A gear wheel is needed that turns round a fixed tower, 5 mm across and 1.65 mm high above the deck (the datum), and drives a pinion standing above the tower. A bush in the tower's top has a flange 3 mm across, up to 1.8 mm, and a land 1.8 mm across, up to 1.95 mm, on which that pinion runs. An 8-tooth pinion (module 0.3, 25°, profile shift 0.5, 3.2 mm over the tips) drives the wheel at 5.65 mm centres and 3.875 : 1, with full teeth from −0.05 to 0.75 mm; another gear's teeth start at 0.9 mm on that same axis, 1.77 mm in radius, and a wheel passes overhead at 3.25 mm. The driven pinion has the same tooth form, cut down to 2.7 mm over the tips from its end at 1.95 mm to a shoulder at 2.7 mm; the wheel passes 0.05 N m at stall, runs greased at up to 2,900 rpm, and is made 5,000 times a year.

The teeth must run low, beside the tower, while the pinion to be driven starts above it. The wheel therefore becomes a hat: a toothed brim 0.6 mm thick, a wall 6.4 mm outside and 5.4 mm inside, and a roof 0.8 mm thick. The wall clears the tower by 0.2 mm all round, the roof clears the bush's flange by 0.1 mm, and the roof's top meets the pinion's shoulder.

The ratio gives 31 teeth. They carry 0.05 / 0.0045 = 11 N on a narrow face, so the steel is 16MnCr5 with case-hardened teeth. The hat is turned in one chucking to keep brim and roof true, then broached and hobbed.

The hole in the roof follows the pinion's shortened teeth. Their flanks carry the torque with 0.01 mm of play, and only the round tips press, by 0.01 mm on the diameter, to centre the wheel.

CAD program (FreeCAD, mm):

```python
"""Second wheel. Its origin lies on the tower's axis in the brim's underside, 0.15 mm above the deck.

TOWER_TOP and the names in _Z are heights from the case's base, 20.1 mm below the deck.
"""

import math
import FreeCAD as App
import Part
from FreeCAD import Vector

MODULE, PRESSURE_ANGLE = 0.3, 25
MIDDLE_CENTRES = 5.65


class Gear:
    def __init__(self, teeth, shift, tip, backlash, module=MODULE, angle=PRESSURE_ANGLE, fillet=0.35):
        self.teeth, self.shift, self.tip, self.backlash = teeth, shift, tip, backlash
        self.module, self.angle, self.fillet = module, angle, fillet


def involute(angle):
    return math.tan(angle) - angle


def base_d(g):
    return g.module * g.teeth * math.cos(math.radians(g.angle))


def root_d(g):
    return g.module * (g.teeth - 2.5 + 2 * g.shift)


def foot_d(g):
    """Where the flank runs into the root's round."""
    return max(root_d(g) + 2 * g.fillet * g.module, base_d(g))


def mate(small, centres, teeth, tip, backlash):
    """The wheel, shifted so that it runs with the pinion at these centres."""
    angle, both = math.radians(small.angle), small.teeth + teeth
    working = math.acos(small.module * both * math.cos(angle) / 2 / centres)
    return Gear(teeth, (involute(working) - involute(angle)) * both / 2 / math.tan(angle) - small.shift, tip, backlash)


PINION_1 = PINION_2 = Gear(8, 0.5, 3.2, 0.01)
WHEEL_2 = mate(PINION_1, MIDDLE_CENTRES, 31, 9.2, 0.03)
RECESS_Z = 19.3
TOWER_TOP = 21.75
BUSH_FLANGE_T = 0.15
LAND_H = 0.15
FAST_GAP = 0.2
STUB_SHORT = 0.05
WHEEL_1_W = 0.5
WHEEL_2_W = 0.6
STUB_STEP, STUB_PRESS = 0.25, 0.01  # the stub's round tips press lightly and centre the wheel
STUB_PLAY, FOOT_PLAY = 0.01, 0.05  # across a tooth of the stub, whose flanks carry the torque, and on the diameter of their feet
HAT_D, HAT_BORE, HAT_ROOF = 6.4, 5.4, 0.8  # the second wheel sits over the tower
FIRST_Z, SECOND_Z = (seat + BUSH_FLANGE_T + LAND_H for seat in (RECESS_Z, TOWER_TOP))
WHEEL_1_Z = FIRST_Z - STUB_SHORT
WHEEL_2_Z = WHEEL_1_Z + WHEEL_1_W + FAST_GAP
HAT_DEPTH = SECOND_Z - STUB_SHORT - WHEEL_2_Z
HAT_H = HAT_DEPTH + HAT_ROOF


class Wheel:
    def __init__(self, gear, z, width, pinion):
        self.gear, self.z, self.width, self.pinion = gear, z, width, pinion


def stub_d(g):
    return g.tip - 2 * STUB_STEP


SECOND_WHEEL = Wheel(WHEEL_2, WHEEL_2_Z, WHEEL_2_W, PINION_2)


def polar(r, degrees):
    return Vector(r * math.cos(math.radians(degrees)), r * math.sin(math.radians(degrees)), 0)


def half_tooth(g, r):
    """Half the angle that a tooth takes up at radius r."""
    angle = math.radians(g.angle)
    thick = g.module * (math.pi / 2 + 2 * g.shift * math.tan(angle)) - g.backlash
    return math.degrees(thick / g.module / g.teeth + involute(angle) - involute(math.acos(min(base_d(g) / 2 / r, 1))))


def toothed(g):
    """An involute gear's outline, with a tooth on +x. Each flank is two arcs."""
    root, foot, tip, step = root_d(g) / 2, foot_d(g) / 2, g.tip / 2, 360 / g.teeth
    at = lambda k, r, side: polar(r, k * step + side * half_tooth(g, r))
    flank = [foot + share * (tip - foot) for share in (0, 0.12, 0.3, 0.62, 1)]
    arcs = []
    for k in range(g.teeth):
        rise = [at(k, r, -1) for r in flank]
        fall = [at(k, r, 1) for r in reversed(flank)]
        arcs += [
            Part.Arc(*rise[:3]),
            Part.Arc(*rise[2:]),
            Part.Arc(*(at(k, tip, side) for side in (-1, 0, 1))),
            Part.Arc(*fall[:3]),
            Part.Arc(*fall[2:]),
            Part.Arc(at(k, foot, 1), at(k + 0.5, root, 0), at(k + 1, foot, -1)),
        ]
    return Part.Face(Part.Wire([arc.toShape() for arc in arcs]))


def serration(g, height):
    """The broached hole that takes a pinion's stub. It follows the stub's involute flanks and round tips."""
    stub = Gear(g.teeth, g.shift, stub_d(g) - STUB_PRESS, g.backlash - STUB_PLAY, g.module, g.angle, g.fillet)
    feet = Part.makeCylinder((foot_d(g) + FOOT_PLAY) / 2, height)
    return toothed(stub).extrude(Vector(0, 0, height)).fuse(feet).removeSplitter()


w = SECOND_WHEEL
hat = True

gear = toothed(w.gear).extrude(Vector(0, 0, w.width))
if hat:
    gear = gear.fuse(Part.makeCylinder(HAT_D / 2, HAT_H)).removeSplitter()
    gear = gear.cut(Part.makeCylinder(HAT_BORE / 2, HAT_DEPTH))
gear = gear.cut(serration(w.pinion, HAT_H if hat else w.width))

result = gear.removeSplitter()
Part.show(result)
```
